- Closes the rear of a servo motor, carries its rear bearing and holds the encoder. Zero is the joint face; plus points into the motor.
- Motor body: bore 74 H7, eight M3 threads at (±21.5, 36) and each quarter turn. Four screws, at (-21.5, 36) and each quarter turn, hold this part alone; the other four also hold a cap. The outline is 78.5 mm across at the joint, its corners scooped out so that the front flange's four M5 screws, on a 90 mm circle at 45 degrees and each quarter turn, pass from the rear.
- Winding's board, inside the motor: 67.6 mm outside, 44 mm bore, rear face at +2.5. Its leads reach back to about -1.7.
- Cap: flat joint with a 66 mm bore, 4 deep. Nothing may stand proud under its flange.
- Bearing 35 x 11, from +5.5 to -5.5, free to slide, pressed forward with 60 N by a wave washer that needs 1.3 mm. The 15 mm shaft runs on through.
- Encoder board: three M2 screws on a 43 mm circle at 60, 180 and 300 degrees, seat at -20.3.
- Earth lug: M3 at radius 25.2, -33 degrees, on bare metal; its lead passes a 7 mm hole at radius 25.2, 0 degrees.
- IP65 at both joints. 3,000 a year.

Two sealed joints, a bearing seat and three tall posts meet in one thin plate. Die casting in A380 gives the outline and posts directly, and the seats are then turned.

The plate is 6 mm thick at the rim, with a 3 mm web inside. The front spigot is held to h7 because it centres the rotor; the rear one only locates the cap and has 0.03 mm of play. Each has a groove for a 1 mm O-ring.

The bearing's bore is 35.00 mm, so the outer ring can slide. Its floor lies at -6.8, which leaves the washer's 1.3 mm, and a 16 mm hole passes the shaft. A solid hub would be 41 mm across and 14.5 mm deep, and shrinkage pores would open in the bearing's seat. So the die cores this bore, 34 mm across at the mouth, 33.2 mm at the bottom and down to -6.3, which leaves at least 0.5 mm to turn. The cast hub then has a wall of about 4 mm and a floor of 2.7 mm, close to the web's 3 mm.

Milled pockets 3.2 mm deep sink the 3 mm heads of the shield's own screws below the cap's joint. The posts taper by 1.5 degrees for the die. The earth pad is cast 2.5 mm high and gets a bare spot machined down to 2 mm, since the rest is painted.

The model, in build123d:

```python
"""Rear shield. z = 0 is the joint face and +z points into the motor.

The values named ..._AT are measured from the motor's front mounting face, which lies at z = 71.5.
"""

from math import cos, radians, sin, tan
from build123d import *

LEAD = 0.5  # lead-in of seats and spigots
FIT = 0.03  # play of a slip fit, taken off the shaft
REGISTER = 0.015  # the middle of h7, taken off a spigot that centres a bearing, a gear or a standard flange
CLEAR = {2: 2.4, 3: 3.4, 4: 4.5, 5: 5.5, 6: 6.6}  # clearance holes
PITCH = {2: 0.4, 3: 0.5, 4: 0.7, 5: 0.8, 6: 1, 8: 1.25}
REAR_BEARING = (15, 35, 11)
CORD_GROOVE = (1.5, 0.78)
CORD_LAND = 0.8
FRAME = 80
LOBE, LOBE_ROUND, SCALLOP = 26.5, 2, 7  # half a lobe's width, its edge, the hollow between two lobes
HOUSING_LENGTH = 71.5
HOUSING_DRAFT = 0.6
COVER_DRAFT = 2
STOCK = 0.5  # left on the machined faces of the die castings
REAR_INSET = HOUSING_LENGTH * tan(radians(HOUSING_DRAFT))
LOBE_SCREW = (21.5, 36)  # the eight M3 screws stand in two pinwheels
STATOR_D = 74
SHIELD_AT, SHIELD, SHIELD_WEB, COVER_SPIGOT, CAP_SEAT = -HOUSING_LENGTH, 6, 3, 3.5, 66
POCKET_DEPTH, POCKET_ROUND, POCKET_START = 3.2, 3.5, 16.5
REAR_BEARING_AT, WAVE_ROOM = -66, 1.3
POST_CIRCLE, POST_D, POST_ANGLES, POST_THREAD, POST_DRILL = 43, 5, (60, 180, 300), 5.5, 7.5
EARTH_RADIUS, EARTH_ANGLE, EARTH_PAD, EARTH_SPOT = 25.2, -33, (11, 7, 2), 8  # on the shield's rear face: length and width of the pad, its height once machined, the width of its bare spot
EARTH_WAY = (EARTH_RADIUS, 0)
ENCODER_AT = -91.8
WIRE_HOLE = 7


def polar(radius, angle):
    return radius * cos(radians(angle)), radius * sin(radians(angle))


def pinwheel(x, y):
    return [(x, y), (-y, x), (-x, -y), (y, -x)]


def cord_groove(spigot, shoulder, way):
    """The groove for an O-ring on a spigot that points that way from its shoulder."""
    return spigot - 2 * CORD_GROOVE[1], spigot, *sorted(shoulder + way * z for z in (CORD_LAND, CORD_LAND + CORD_GROOVE[0]))


CAP_SCREWS, SHIELD_SCREWS = pinwheel(*LOBE_SCREW), pinwheel(-LOBE_SCREW[0], LOBE_SCREW[1])
POSTS, EARTH = [polar(POST_CIRCLE / 2, a) for a in POST_ANGLES], polar(EARTH_RADIUS, EARTH_ANGLE)
REAR_SEAT_TOP, REAR_SEAT_FLOOR = REAR_BEARING_AT - SHIELD_AT, REAR_BEARING_AT - SHIELD_AT - REAR_BEARING[2] - WAVE_ROOM
SHIELD_HUB = [(0, REAR_SEAT_TOP), (41, REAR_SEAT_TOP), (41.8, -SHIELD_WEB), (41, -SHIELD), (40.6, -9, -1), (0, -9)]
SHIELD_FRONT_ROOM = [(40.95, 6), (41.8, -SHIELD_WEB, -1), (69, -SHIELD_WEB, -1), (70.2, 6)]
SHIELD_REAR_ROOM = [(40.4, -10.5), (41, -SHIELD, -0.8), (59.8, -SHIELD, -0.8), (60.6, -10.5)]
REAR_SEAT = [(REAR_BEARING[1], REAR_SEAT_TOP, LEAD), (REAR_BEARING[1], REAR_SEAT_FLOOR), (16, REAR_SEAT_FLOOR), (16, -10)]
REAR_CORE = [(REAR_BEARING[1] - 2 * STOCK, REAR_SEAT_TOP), (33.2, REAR_SEAT_FLOOR + STOCK, -1)]  # the die's core for the bearing's bore, against pores in its seat
SHIELD_GROOVES = [cord_groove(STATOR_D, 0, 1), cord_groove(CAP_SEAT, -SHIELD, -1)]
POST_TOP = ENCODER_AT - SHIELD_AT


def half_section(outline):
    """The face in XZ that a turned outline encloses."""
    with BuildSketch(Plane.XZ) as section:
        Polygon(*[(d / 2, z) for d, z, *_ in outline], align=None)
        for d, z, corner in (p for p in outline if len(p) == 3 and p[2]):
            vertex = section.vertices().sort_by_distance((d / 2, z, 0))[0]
            chamfer(vertex, corner) if corner > 0 else fillet(vertex, -corner)
    return section.sketch


def bore_section(outline):
    """What a bore takes away, from its mouth, the first point, inward."""
    (d, z, *corner), last = outline[0], outline[-1]
    way = 1 if last[1] > z else -1
    mouth = [(d + 2 * corner[0], z), (d, z + way * corner[0])] if corner else [(d, z)]
    return half_section([(0, z), *mouth, *outline[1:], (0, last[1])])


def ring_section(inside, outside, z0, z1, corner=0):
    return half_section([(inside, z0, corner), (outside, z0, corner), (outside, z1, corner), (inside, z1, corner)])


def hole_section(d, depth, thread=0, length=0, z=0, way=-1):
    """A drilled hole with its 140 degree point; a thread is drawn at its major diameter."""
    mouth = [(thread, 0), (thread, length), (d, length)] if thread else [(d, 0)]
    return half_section([(p, z + way * q) for p, q in [(0, 0), *mouth, (d, depth), (0, depth + d / 2 * tan(radians(20)))]])


def tapped(thread, length, depth, z=0, way=-1):
    """A blind tapped hole, as a tool to place."""
    with BuildPart() as hole:
        revolve(hole_section(thread - PITCH[thread], depth, thread, length, z, way), Axis.Z)
    return hole.part


def lobed(inset, z):
    """The motor's outline: a square with its corners scooped out for the flange screws."""
    side, lobe = FRAME / 2 - inset, LOBE - inset
    with BuildSketch(Plane.XY.offset(z)) as outline:
        Rectangle(2 * side, 2 * lobe)
        Rectangle(2 * lobe, 2 * side)
        fillet([v for v in outline.vertices() if abs(abs(v.X) - abs(v.Y)) < 0.01], SCALLOP + inset)
        fillet([v for v in outline.vertices() if abs(max(abs(v.X), abs(v.Y)) - side) < 0.01], LOBE_ROUND + REAR_INSET - inset)
    return outline.sketch


def drafted(outline, z0, z1, draft, inset=0):
    """Two sections of an outline that narrows toward -z."""
    return [outline(inset - z * tan(radians(draft)), z) for z in (z0, z1)]


def box_section(width, depth, z, corner=0.6):
    with BuildSketch(Plane.XY.offset(z)) as section:
        RectangleRounded(width, depth, corner)
    return section.sketch


def shield_casting(stock=0):
    """The shield before its bore, grooves, pockets and holes are cut. Stock is what is left on the turned faces; at 0, as here, they have their finished size, all but the cored bore."""
    front, rear = COVER_SPIGOT + stock, -SHIELD - COVER_SPIGOT - stock
    with BuildPart() as casting:
        loft(drafted(lobed, stock, -SHIELD - stock, COVER_DRAFT, REAR_INSET - 0.1), ruled=True)
        if stock:
            spigots = [(STATOR_D + 1, front), (STATOR_D + 1.4, 0), (CAP_SEAT + 1.4, -SHIELD), (CAP_SEAT + 1, rear)]
        else:
            spigots = [(STATOR_D - REGISTER, front, LEAD), (STATOR_D - REGISTER, -1), (CAP_SEAT - FIT, -1), (CAP_SEAT - FIT, rear, LEAD)]
        revolve(half_section([(50, front), *spigots, (50, rear)]), Axis.Z)
        revolve(half_section(SHIELD_HUB), Axis.Z)
        revolve(half_section(SHIELD_FRONT_ROOM), Axis.Z, mode=Mode.SUBTRACT)
        revolve(half_section(SHIELD_REAR_ROOM), Axis.Z, mode=Mode.SUBTRACT)
        revolve(bore_section(REAR_CORE), Axis.Z, mode=Mode.SUBTRACT)
        grow = tan(radians(1.5))
        with Locations(*[(x, y, POST_TOP - stock) for x, y in POSTS]):
            height = -SHIELD + 1 - POST_TOP + stock
            Cone(POST_D / 2 - stock * grow, POST_D / 2 + (height - stock) * grow, height, align=(Align.CENTER, Align.CENTER, Align.MIN))
        length, width, height = EARTH_PAD
        pad = [box_section(length, width + 2 * (z + SHIELD + height) * grow, z) for z in (-SHIELD - height - STOCK, 1 - SHIELD)]
        loft([Pos(*EARTH) * Rot(0, 0, EARTH_ANGLE) * section for section in pad], ruled=True)
    return casting.part


post_hole = tapped(2, POST_THREAD, POST_DRILL, POST_TOP, 1)
with BuildPart() as shield:
    add(shield_casting())
    revolve(bore_section(REAR_SEAT), Axis.Z, mode=Mode.SUBTRACT)
    for floor, mouth, z0, z1 in SHIELD_GROOVES:
        revolve(ring_section(floor, mouth + 1, z0, z1), Axis.Z, mode=Mode.SUBTRACT)
    with BuildSketch(Plane.XY.offset(-SHIELD)):  # pockets for the heads of the shield's screws
        with PolarLocations(0, 4):
            with Locations((-POCKET_START - 10, LOBE_SCREW[1] - POCKET_ROUND + 10)):
                RectangleRounded(20, 20, POCKET_ROUND)
    extrude(amount=POCKET_DEPTH, mode=Mode.SUBTRACT)
    with Locations(*CAP_SCREWS, *SHIELD_SCREWS):
        Hole(CLEAR[3] / 2)
    with Locations(*POSTS):
        add(post_hole, mode=Mode.SUBTRACT)
    with Locations((*EARTH, -SHIELD - EARTH_PAD[2])):
        Cylinder(EARTH_SPOT / 2, 2, align=(Align.CENTER, Align.CENTER, Align.MAX), mode=Mode.SUBTRACT)
        Hole(3 / 2)
    with Locations(EARTH_WAY):
        Hole(WIRE_HOLE / 2)

result = shield.part
```
